When a drone is packed for the road, its side arms on the left, seen from ahead, lie along the body, and this piece holds one of them. From a datum on the rail's upright outer face, the arm's 50 mm carbon tube passes 145 mm out and 123 mm up; toward the tail it climbs about 17° and leans in about 5°, and is pushed in from outside by hand. Four M4 rivet nuts in the rail, 30 mm apart along it and 36 mm in height round the datum, have heads 6.9 mm across and 0.5 mm proud. Two rubber pads, each 3 mm thick, 7 mm deep and 10 mm long, will be glued in to grip the tube. Road jolts put about 125 N on it. The second arm has a datum and four such nuts of its own, level with the first but 260 mm nearer the nose; it lies as far below that datum, its place turned over about the outward axis. The yearly need is 100, used outdoors.

The tube crosses at a compound angle, which would be awkward to mill but costs nothing extra in sintered PA12. No mould is needed for 100 a year.

A C-shaped seat opens outward. The glued pads stand 48.4 mm apart, starting 6.5 mm beyond the tube's centre. The 50 mm tube squeezes each by 0.8 mm as it passes, then sits behind them.

The web is 14 mm thick, pocketed 3 mm from each face to leave 8 mm with ribs. Near the foot it is about 40 mm deep. Counting only 8 mm of thickness, 125 N at 114 mm gives 14.3 N·m / 2,130 mm³ = 7 MPa.

The 44 x 56 x 6 mm foot has shallow recesses for the rivet nuts' heads, so it lies flat on the rail. Turned over, the same piece holds the lower arm.

The part in FreeCAD (millimetres):

```python
"""Left arm clip."""

import FreeCAD as App
import Part
from FreeCAD import Vector

CLEAR = {3: 3.4, 4: 4.5, 5: 5.5, 6: 6.6, 8: 9}  # clearance holes, ISO 273 medium
RIVET_NUT = (6, 6.9, 0.5, 7.8, 4.5)  # M4: hole, head, its height, depth when set, length of thread
SIDES = (1, -1)
BODY_X = 172
TUBE_D = 50
SIDE_ROOT, SIDE_SWEEP = (235, 233.5), 22
SKEW, SIDE_FOLD = 18.5, 116
SPLIT_X = 62
PIN_Z = -42
CLIP_Y, CLIP_T, CLIP_POCKET, CLIP_FOOT_T, CLIP_FOOT_W, CLIP_FOOT_H = 130, 14, 3, 6, 44, 56
CLIP_SCREWS = [(sy * 15, sz * 18) for sy in SIDES for sz in SIDES]
CLIP_OUTLINE = [(3, -28), (32, -27), (124, 77), (162, 79), (162, 166), (120, 166), (31, 32), (3, 28)]  # from the rail's face
PAD_T = 3
PAD_GAP = 48.4

X, Y, Z = Vector(1, 0, 0), Vector(0, 1, 0), Vector(0, 0, 1)


def pos(x, y, z):
    return App.Placement(Vector(x, y, z), App.Rotation())


def rot(axis, angle):
    return App.Placement(Vector(), App.Rotation(axis, angle))


def polygon(points, y, thickness):
    """A plate with these corners in XZ, from y towards +Y."""
    corners = [Vector(px, y, pz) for px, pz in points]
    return Part.Face(Part.makePolygon(corners + corners[:1])).extrude(Y * thickness)


def corner_edges(plate, points):
    """The edges across the plate at these corners."""
    return [e for e in plate.Edges
            if any((e.CenterOfMass - Vector(px, 0, pz)).Length < 1e-3 for px, pz in points)]


CLIP_HOME = pos(BODY_X, CLIP_Y, 0)
FOLD = pos(SIDE_ROOT[0], -SIDE_ROOT[1], 0) * rot(Z, -SIDE_SWEEP) * rot(X, 90 + SKEW)
FOLDED = CLIP_HOME.inverse() * FOLD * pos(SPLIT_X, 0, PIN_Z) * rot(Y, SIDE_FOLD) * pos(0, 0, -PIN_Z)


def in_clip(place):
    """That place, slid along the folded arm into the clip's middle plane."""
    return place * pos(-place.Base.y / place.Rotation.multVec(X).y, 0, 0)


CLIP_SEAT = in_clip(FOLDED)


def make_arm_clip():
    """The high clip on the right; turned over, it is the low one."""
    seat = CLIP_SEAT.Base

    web = polygon(CLIP_OUTLINE, -CLIP_T / 2, CLIP_T)
    web = web.makeFillet(24, corner_edges(web, [CLIP_OUTLINE[i] for i in (1, 2, 5, 6)]))
    web = web.makeFillet(2, corner_edges(web, CLIP_OUTLINE[3:5]))

    # ribs and the ring around the tube stay between the pockets
    middle = pos(72, 0, 58) * rot(-Y, 52)
    ribs = [Part.makeCylinder(TUBE_D / 2 + 11, 2 * CLIP_T, Vector(seat.x, -CLIP_T, seat.z), Y)]
    spine = Part.makeBox(240, 2 * CLIP_T, 2.5, Vector(-120, -CLIP_T, -1.25))
    ribs.append(spine.transformed(middle.toMatrix()))
    for x in (-51, -17, 17, 51):
        rib = Part.makeBox(2.5, 2 * CLIP_T, 70, Vector(-1.25, -CLIP_T, -35))
        ribs.append(rib.transformed((middle * pos(x, 0, 0) * rot(-Y, -28)).toMatrix()))

    pocket = [(12, -22), (29, -22), (140, 102), (124, 162), (35, 28), (12, 23)]
    for y, depth in ((CLIP_T / 2 - CLIP_POCKET, CLIP_POCKET),
                     (-CLIP_T / 2, CLIP_T / 2 - CLIP_FOOT_T)):
        web = web.cut(polygon(pocket, y, depth).cut(ribs))

    foot = Part.makeBox(CLIP_FOOT_T, CLIP_FOOT_W, CLIP_FOOT_H, Vector(0, -CLIP_FOOT_W / 2, -CLIP_FOOT_H / 2))
    foot = foot.makeFillet(4, [e for e in foot.Edges if abs(e.Length - CLIP_FOOT_T) < 1e-6])
    for y, z in CLIP_SCREWS:
        foot = foot.cut(Part.makeCylinder(CLEAR[4] / 2, CLIP_FOOT_T, Vector(0, y, z), X))
        foot = foot.cut(Part.makeCylinder(RIVET_NUT[1] / 2 + 0.4, RIVET_NUT[2], Vector(0, y, z), X))

    # the tube's seat, open away from the rail
    width = PAD_GAP + 2 * PAD_T
    tube = Part.makeCylinder(TUBE_D / 2 + 0.02, 2 * TUBE_D, Vector(0, 0, -TUBE_D))
    mouth = Part.makeBox(TUBE_D, width, 2 * TUBE_D, Vector(-4, -width / 2, -TUBE_D))
    opening = tube.fuse(mouth).transformed((CLIP_SEAT * rot(Y, -90)).toMatrix())

    return web.fuse(foot).removeSplitter().cut(opening).removeSplitter()


result = make_arm_clip().mirror(Vector(0, 0, 0), X)
Part.show(result)
```
